Inside a dry camera housing, one plate carries a servo and the shaft on which a 0.15 kg camera and its cradle turn ±90 degrees, overhung by 43 mm; 60 a year. With the shaft's axis as origin, the plate stands on three M3 posts at (32, 0), (-8, 34) and (-8, -34), within a 106 mm bore. The servo's body is 20 x 40 mm, centred at (-30, 1), with M3 screws at ±5 and ±24 from there, and a 1:1 belt joins its output at (-30, 11) to the shaft. The shaft runs in two flanged ball bearings of 6 x 13 x 5 mm, flange 15 x 1.1 mm; cables pass at (0, -45), and a finger on the cradle, 4 mm wide, 20 mm from the axis and on its +x side at mid-travel, must be stopped just past each end of travel against the servo's 1.2 N m.

Belt tension and camera aim both depend on how shaft and servo stand to each other, so one milled aluminium plate holds both. It is a 100 mm disc, 12 mm thick, cut flat at 40 mm below the axis to let the cables by.

The bearings go in from opposite faces, into one 12.99 mm bore made in a single pass, so they line up. The first one's flange rests on a shoulder. The second stops against the first, with its own flange 0.3 mm short of the plate; tightening the shaft then can't load the balls. The flanges hold the shaft both ways.

A 22 x 42 mm window takes the servo, with four M3 threads beside it. Two holes reamed for 4 mm pins, 20 mm from the axis, make the end stops. At 1.2 N m each pin sees 60 N, and the full plate thickness holds it upright.

CAD program (CadQuery, mm):

```python
"""Tilt chassis."""

from math import cos, radians, sin
import cadquery as cq

SIDES = (1, -1)  # the two signs, for holes that lie in mirrored pairs
CLEAR = {3: 3.4, 4: 4.5, 5: 5.5, 6: 6.6, 8: 9}  # ISO 273 medium
PRESS = 0.03


def polar(r, angle):
    return r * cos(radians(angle)), r * sin(radians(angle))


CHASSIS_Z, CHASSIS_T, CHASSIS_R, CHASSIS_FLAT, CHASSIS_POSTS = 18, 12, 50, -40, [(32, 0), (-8, 34), (-8, -34)]
SERVO_AT = (-30, 1)
SERVO = (20, 40)
SERVO_SCREWS = [(SERVO_AT[0] + a * 5, SERVO_AT[1] + b * 24) for a in SIDES for b in SIDES]
TILT_BEARING, BEARING_FLANGE, TILT_SEAT_Z = (6, 13, 5), (15, 1.1), 20  # two flanged bearings F686, one from each face of the chassis: they hold the shaft both ways
FLANGE_ROOM_D, FLANGE_GAP, SEAT_LEAD_IN = 17, 0.3, 0.3  # the second bearing stops on the first, its flange just short of the chassis, so the shaft's screw can't load the balls
STOP_PINS = [polar(20, s * 103.5) for s in SIDES]
STOP_PIN_D = 4

TILT_SEAT_D, SEAT_LOW, SEAT_HIGH = TILT_BEARING[1] - 0.01, TILT_SEAT_Z - CHASSIS_Z + BEARING_FLANGE[1] + FLANGE_GAP, CHASSIS_T - BEARING_FLANGE[1]
TILT_SEAT = [
    (0, 0),
    (FLANGE_ROOM_D / 2, 0),
    (FLANGE_ROOM_D / 2, SEAT_LOW),
    (TILT_SEAT_D / 2 + SEAT_LEAD_IN, SEAT_LOW),
    (TILT_SEAT_D / 2, SEAT_LOW + SEAT_LEAD_IN),
    (TILT_SEAT_D / 2, SEAT_HIGH - SEAT_LEAD_IN),
    (TILT_SEAT_D / 2 + SEAT_LEAD_IN, SEAT_HIGH),
    (FLANGE_ROOM_D / 2, SEAT_HIGH),
    (FLANGE_ROOM_D / 2, CHASSIS_T),
    (0, CHASSIS_T),
]

servo_window = (
    cq.Workplane("XY")
    .center(*SERVO_AT)
    .rect(SERVO[0] + 2, SERVO[1] + 2)
    .extrude(CHASSIS_T)
    .edges("|Z")
    .fillet(2.5)
)
tilt_seat = cq.Workplane("XZ").polyline(TILT_SEAT).close().revolve(360, (0, 0), (0, 1))

chassis = (
    cq.Workplane("XY")
    .circle(CHASSIS_R)
    .extrude(CHASSIS_T)
    .moveTo(0, CHASSIS_FLAT - CHASSIS_R / 2)
    .rect(2 * CHASSIS_R, CHASSIS_R)
    .cutBlind(CHASSIS_T)
    .cut(servo_window)
    .cut(tilt_seat)
)

chassis = (
    chassis
    .pushPoints(CHASSIS_POSTS)
    .circle(CLEAR[3] / 2)
    .cutBlind(CHASSIS_T)
    .pushPoints(SERVO_SCREWS)
    .circle(3 / 2)
    .cutBlind(CHASSIS_T)
    .pushPoints(STOP_PINS)
    .circle((STOP_PIN_D - PRESS) / 2)
    .cutBlind(CHASSIS_T)
)

result = chassis
```
